Water for a hand spray gun has to cross the wall between a cabinet's pipe room and its washing chamber.
- The wall is two welded polypropylene sheets, 22 mm thick together, with a 25 mm hole through both.
- A hose fitting screws in from the front and a tube fitting from the rear. Both have a G3/8 thread 10 mm long and a 24 mm hexagon, and seal by an O-ring under the shoulder whose groove reaches 20.9 mm in diameter.
- Behind the wall, 98 mm are free.
- Pure water at 2 to 4 bar, 5 to 40 °C; acid splashes and fumes on the front.
- No water may pass round the part into the pipe room.
- 60 are needed each year.

Two fittings must meet in one wall, and the joint to the wall must be tight. Polypropylene welds to the polypropylene sheets, so I turn a plain bush from PP rod and need no nut or gasket.

It is 24.8 in diameter, to slide into the 25 mm hole, and 30 long. Its front end lies flush with the wall; the rear stands 8 mm proud, which gives the weld a corner to lie in. One G3/8 thread runs right through, so a single tapping serves both ends, and the two 10 mm studs still keep 10 mm between them.

The end faces matter most, since the O-rings seal there. The rear edge has only a 0.5 chamfer, which leaves a flat of 23.8 outside the 20.9 mm groove. The wall outside the thread is 4 mm; at 4 bar it carries about 0.4 x 8.3 / 4 = 0.8 MPa.

The model, in build123d:

```python
"""Gun port."""

import math
from types import SimpleNamespace as Sizes
from build123d import *

G14, G38, G1 = (13.157, 1.337), (16.662, 1.337), (33.249, 2.309)  # ISO 228
PIPE_TAP_DRILLS = {G14: 11.8, G38: 15, G1: 30.5}
RUN_OUT = 2  # pitches of drilled hole under a blind thread
POINT, POINTED_TO = 0.3, 25  # a drill's point over its diameter; larger drills are flat
PLAY = 0.2
SPRAY_D = 25
GUN_PORT_L = 30
CUT = Mode.SUBTRACT
HERE = ((0, 0),)
UP = (0, 0, 1)


def rod(d, start, end, at=HERE, mode=Mode.ADD, plane=Plane.XY):
    """Round bosses or holes between two heights over a plane."""
    with BuildSketch(plane.offset(start)) as section:
        with Locations(*at):
            Circle(d / 2)
    extrude(section.sketch, end - start, dir=plane.z_dir, mode=mode)


def minor(size):
    """The bored core of an inside thread."""
    return round(size[0] - size[1], 1)


def tap_drill(size):
    return PIPE_TAP_DRILLS.get(size, minor(size))


def holes(size, depth, mouths, out=UP, end="point", core=tap_drill):
    """Like holes of a diameter or a thread, with their mouths on a face that looks along out. They end in the drill's "point", "flat" or go "through"."""
    thread = size if isinstance(size, tuple) else None
    d = core(size) if thread else size
    run_out = math.ceil(RUN_OUT * thread[1]) if thread and end != "through" else 0
    return Sizes(d=d, depth=depth + run_out, thread=thread, thread_l=depth, mouths=mouths, out=out, end="flat" if d > POINTED_TO else end)


def drill(*patterns):
    for hole in patterns:
        for mouth in hole.mouths:
            face = Plane(mouth, z_dir=hole.out)
            rod(hole.d, -hole.depth, 0, mode=CUT, plane=face)
            if hole.thread:
                rod(hole.thread[0], -hole.thread_l, 0, mode=CUT, plane=face)
            if hole.end == "point":
                with Locations(face.offset(-hole.depth)):
                    Cone(0, hole.d / 2, POINT * hole.d, align=(Align.CENTER, Align.CENTER, Align.MAX), mode=CUT)


def level(z, places=HERE):
    return [(x, y, z) for x, y in places]


GUN_PORT_HOLE = holes(G38, GUN_PORT_L, level(GUN_PORT_L), UP, "through", minor)

with BuildPart() as port_tube:
    rod(SPRAY_D - PLAY, 0, GUN_PORT_L)
    chamfer(port_tube.edges().group_by(Axis.Z)[-1], 0.5)
    drill(GUN_PORT_HOLE)

result = port_tube.part
```
